In a motor-driven cartridge press a cross-piece sits between the drive and the cartridge. It steadies the end of the ball screw and carries the last stop of the pusher. Datum: screw axis; u across, y toward the back plate.

- Screw end 8 mm, in an 8 x 16 x 5 mm bearing entered from the drive side; it floats along its axis.
- Two 8 mm push rods pass at u = ±17. A rail elsewhere guides them, so they must not touch here.
- Back plate at y = 41, with M5 countersunk holes at u = -19 and 36.
- Stop: M4 stud, 6 mm long, at (-19, 12). If switch and software both fail, the pusher leans on it with 2,000 N.
- Room across: u = -34 to 56, between two side bars.
- The press makes 200 a year.

The stop's load settles the thickness. It acts 29 mm in front of the back plate and gives 58 N·m. In a bar 14 mm thick the two M5 screws work 7 mm from the edge, so each takes 58,000 / (2 x 7) = 4.1 kN if they share it alike, under the 6 kN or so of their preload. The stop stands in line with one of them, which will take more; that is to be tested. Their threads are 14 mm deep.

I mill it from 6061-T6 plate, 76 mm across and 61 mm from front to back, with one front corner bevelled by 10 mm.

The bearing's seat is 5 mm deep over a 13 mm hole, so the ring rests on a shoulder and the screw's end can pass. The rods run through 9 mm holes, 0.5 mm clear all round. A tighter hole would fight the rail that guides them.

The stop has an M4 thread 8 mm deep. The front face has three further M4 holes.

CAD program (CadQuery, mm):

```python
"""Guide bar. Here the screw axis stands at u = -11, so the brief's u is this u + 11; z = 0 is the face toward the cartridge, and z runs toward the drive."""

import cadquery as cq


def both(width, middle=0):
    return middle - width / 2, middle + width / 2


PITCH = {3: 0.5, 4: 0.7, 5: 0.8, 6: 1, 8: 1.25}  # ISO metric coarse
DRILL_POINT, LEAD_IN, PRESS = 0.3, 0.5, 0.02  # PRESS: bearing seats, under size
B688 = (8, 16, 5)  # ISO 15 bearing: bore, outside, width
SEAT_D = B688[1] - PRESS / 2  # M7 for the thin ring
SPINE_Y = 41
SCREW_U = -11
ROD_D = 8
ROD_U = both(34, SCREW_U)
FRAME_U = (-40, 36)
FRAME_FRONT = -20
FRAME_SCREWS = (-30, 25)
GUIDE_T = 14
GUIDE_HOLES = (-34, -7, 20)
DOSE_STOP_AT = (-30, 12)


def tapped(plane, points, m, depth):
    """Blind tapped holes, as solids to cut, going down from the plane."""
    drill_d = round(m - PITCH[m] + 0.01, 1)
    drill_depth = depth + 2 * PITCH[m]
    hole = (
        cq.Workplane("XZ")
        .polyline([
            (0, 0),
            (m / 2, 0),
            (m / 2, -depth),
            (drill_d / 2, -depth),
            (drill_d / 2, -drill_depth),
            (0, -drill_depth - DRILL_POINT * drill_d),
        ])
        .close()
        .revolve(360, (0, 0), (0, 1))
        .val()
    )
    return cq.Workplane(plane).pushPoints(points).eachpoint(lambda loc: hole.moved(loc), True)


def bevelled(u, front, back, bevel=10):
    """The bar's section, its front corner at the greater u bevelled."""
    return [(u[0], front), (u[1] - bevel, front), (u[1], front + bevel), (u[1], back), (u[0], back)]


top = cq.Plane(origin=(0, 0, GUIDE_T), xDir=(1, 0, 0), normal=(0, 0, 1))
front = cq.Plane(origin=(0, FRAME_FRONT, GUIDE_T / 2), xDir=(1, 0, 0), normal=(0, -1, 0))
back = cq.Plane(origin=(0, SPINE_Y, GUIDE_T / 2), xDir=(1, 0, 0), normal=(0, 1, 0))

guide = (
    cq.Workplane("XY")
    .polyline(bevelled(FRAME_U, FRAME_FRONT, SPINE_Y))
    .close()
    .extrude(GUIDE_T)
    .faces(">Z")
    .workplane(origin=(0, 0, GUIDE_T))
    .pushPoints([(SCREW_U, 0)])
    .hole(B688[1] - 3)
    .pushPoints([(SCREW_U, 0)])
    .cskHole(SEAT_D, SEAT_D + 2 * LEAD_IN, 90, depth=B688[2])
    .pushPoints([(u, 0) for u in ROD_U])
    .cskHole(ROD_D + 1, ROD_D + 1 + 2 * LEAD_IN, 90)  # the rail alone guides the rods
    .cut(tapped(top, [DOSE_STOP_AT], 4, 8))
    .cut(tapped(front, [(u, 0) for u in GUIDE_HOLES], 4, 7))
    .cut(tapped(back, [(u, 0) for u in FRAME_SCREWS], 5, 14))
)

result = guide
```
